The user sets a model engine's mixture by turning this part, which carries the fuel needle on a fixed threaded bar. Distances are from the intake's axis, outwards, with the needle shut; millimetres.

- Bar: M4 × 0.5 thread, ending at 17.5. A nut on it reaches out to 11 and must not be touched.
- Needle: 1.95 diameter, its rear end at 26.6. It is fixed here once it stands on its seat.
- Travel: four turns, or 2 mm, outwards.
- A leaf spring bears from the side at 19.6, 3.8 from the axis, and must grip at every setting. Before this part is screwed on, the leaf's tip rests about 2.9 from the axis.
- A coil with a 4.0 bore, carrying the finger knob, is fixed to the outer end.
- Fuel and vibration. Needed: 20,000 a year.

Everything here lies on one axis, so it is turned, knurled, drilled and tapped from C360 brass bar in one chucking. Brass also solders well to the needle and the coil.

The body is 7.6 mm across, to meet the leaf, and 11 mm long. Its mouth stands at 12.6 mm when shut, 1.6 mm clear of the nut. A 1.3 mm chamfer narrows the mouth to 5 mm, so it slips under the leaf's tip and lifts it. The knurl behind the chamfer stays under the leaf over all four turns.

The thread is 6.8 mm deep. The bar fills 4.9 mm of it when shut and 2.9 mm when fully open. Behind it a 2 mm hole holds the needle over about 6 mm of solder. A stem 3.95 mm thick and 3 mm long fits inside the coil, and ends flush with the needle.

CAD program (CadQuery, mm):

```python
"""Thimble. Knurled outside; its mouth lies at z = 0, with a lead-in that lifts the leaf. Its stem carries the extension."""

import math
import cadquery as cq

DRAFT = 1.5
NEEDLE_THREAD = (4, 0.5)
NEEDLE_BORE = 2
THIMBLE_D, THIMBLE_L, THIMBLE_LEAD, THIMBLE_TAPPED, THIMBLE_DRILLED = 7.6, 11, 1.3, 6.8, 7.6
EXTENSION_D = 6
EXTENSION_WIRE = 1
STEM_D = EXTENSION_D - 2 * EXTENSION_WIRE - 0.05
STEM_L = 3


def lean(depth, angle=DRAFT):
    return depth * math.tan(math.radians(angle))


def drilled(d, depth):
    """A blind hole from z = 0 down, with the drill's 118 degree point."""
    return (
        cq.Workplane("XZ")
        .polyline([(0, 0), (0, -depth - lean(d / 2, 31)), (d / 2, -depth), (d / 2, 0)])
        .close()
        .revolve(360, (0, 0, 0), (0, 1, 0))
    )


def tapped(d, depth, drill_d, drill_depth):
    return cq.Workplane("XY").circle(d / 2).extrude(-depth).union(drilled(drill_d, drill_depth))


thimble = (
    cq.Workplane("XY")
    .circle(THIMBLE_D / 2)
    .extrude(THIMBLE_L)
    .faces("<Z")
    .edges()
    .chamfer(THIMBLE_LEAD)
    .faces(">Z")
    .workplane()
    .circle(STEM_D / 2)
    .extrude(STEM_L)
    .faces(">Z")
    .workplane()
    .hole(NEEDLE_BORE)
)
needle_hole = tapped(NEEDLE_THREAD[0], THIMBLE_TAPPED, NEEDLE_THREAD[0] - NEEDLE_THREAD[1], THIMBLE_DRILLED)
thimble = thimble.cut(needle_hole.rotate((0, 0, 0), (1, 0, 0), 180))

result = thimble
```
